We need the block that joins two vacuum pipes at a right angle and holds the seat of a small shut-off valve.

- **Ports:** ISO 2861 KF10, faces 30 mm from the crossing of the port axes, with room behind for KF10/16 clamps. Open passage at least that of a 10 mm bore.
- **Poppet:** 20 across, on a 21 bellows along the end port's axis. It lifts 3. Shut, its face and 13 x 1.5 seal press with up to 67 N, 8 from the crossing toward the end port.
- **Actuator:** opposite the end port, 18.5 from the crossing. A steel ring 33.9 across lies there, its 25.9 spigot carrying a 26 x 2 O-ring. Four M3 screws on a 31.5 square enter 7.1.
- **Duty:** 10⁻⁸ mbar to 1.5 bar absolute, leakage below 10⁻⁸ mbar l/s, no coating inside.
- **Limits:** 50 wide, 250 g.

Make 2,000 a year.

The vacuum wall must be free of pores and the block may weigh 250 g, so I mill it from wrought 6061-T6 and turn the flanges, chamber and seat. It holds about 43.5 cm³: 43.5 x 2.7 = 117 g. Stainless steel would give 43.5 x 7.9 = 344 g.

- **Chamber:** 26 across, which leaves 2.5 round the bellows. Its flat floor is the seat, so no separate seat needs sealing.
- **Ports:** the end port's 10 bore gives the required 79 mm². The side port is one plain 12.2 bore, as wide as the flange's centring recess. It passes 1.9 above the floor, so it never cuts the sealing face.
- **Necks:** 18 across. Each leaves 6 of flange back for the clamp.
- **Actuator joint:** a 31.2 counterbore, 1.5 deep, squeezes the 2 cord by 25%. The steel ring then stops on a metal land 1.35 wide outside it.
- **Screw holes:** 8 deep, 0.9 beyond the screws' ends.

The part in build123d (millimetres):

```python
"""Body."""

from math import radians, tan
from build123d import *

KF_D, KF_RIM, KF_TAPER = 30, 3, 15
KF_RECESS_D, KF_RECESS_L, KF_EDGE = 12.2, 2.5, 0.2
PORT, NECK_D = 30, 18
BLOCK, FOOT_Z, JOINT_Z = 38, -18, 18.5
BOLT_PITCH = 31.5
BOLT_D = 3
TAP_L = 8
BORE_D = 10
CHAMBER_D = 26
SEAT_Z = -8
BONNET_GROOVE_D, BONNET_GROOVE_L = 31.2, 1.5


def lean(length, angle):
    return length * tan(radians(angle))


KF_BACK = KF_RIM + (KF_D - NECK_D) / 2 * tan(radians(KF_TAPER))
BOLTS = [(x * BOLT_PITCH / 2, y * BOLT_PITCH / 2) for x, y in ((1, 1), (-1, 1), (-1, -1), (1, -1))]
UP = (Align.CENTER, Align.CENTER, Align.MIN)
CUT = Mode.SUBTRACT


def disc(d, z0, z1, mode=Mode.ADD, at=((0, 0),), draft=0):
    """A round boss or hole along Z, d across at z0; with draft it narrows toward z1."""
    with Locations(*[Plane((x, y, z0), (1, 0, 0), (0, 0, z1 - z0)) for x, y in at]):
        length = abs(z1 - z0)
        if draft:
            Cone(d / 2, d / 2 - lean(length, draft), length, align=UP, mode=mode)
        else:
            Cylinder(d / 2, length, align=UP, mode=mode)


def half_section(*points):
    """A sketch of (radius, z) corners, to be revolved about Z."""
    with BuildSketch(Plane.XZ) as sketch:
        Polygon(*points, align=None)
    return sketch.sketch


def rims(builder, *circles):
    """The round edges at each (diameter, z)."""
    return [e for e in builder.edges().filter_by(GeomType.CIRCLE) for d, z in circles
            if abs(2 * e.radius - d) < 0.01 and abs(e.arc_center.Z - z) < 0.01]


with BuildPart() as neck:
    revolve(half_section((0, -PORT), (KF_D / 2, -PORT), (KF_D / 2, KF_RIM - PORT),
                         (NECK_D / 2, KF_BACK - PORT), (NECK_D / 2, FOOT_Z), (0, FOOT_Z)))
    disc(KF_RECESS_D, -PORT, KF_RECESS_L - PORT, CUT)
    chamfer(rims(neck, (KF_D, -PORT), (KF_RECESS_D, -PORT)), KF_EDGE)
with BuildPart() as p:
    with BuildSketch(Plane.XY.offset(FOOT_Z)):
        Rectangle(BLOCK, BLOCK)
    extrude(amount=JOINT_Z - FOOT_Z)
    add(neck.part)
    add(neck.part, rotation=(-90, 0, 0))
    disc(CHAMBER_D, SEAT_Z, JOINT_Z, CUT)  # its floor is the seat
    disc(BONNET_GROOVE_D, JOINT_Z - BONNET_GROOVE_L, JOINT_Z, CUT)
    disc(BORE_D, -PORT, SEAT_Z, CUT)
    with BuildSketch(Plane.XZ):
        Circle(KF_RECESS_D / 2)
    extrude(amount=PORT, mode=CUT)
    disc(BOLT_D, JOINT_Z - TAP_L, JOINT_Z, CUT, BOLTS)

result = p.part
```
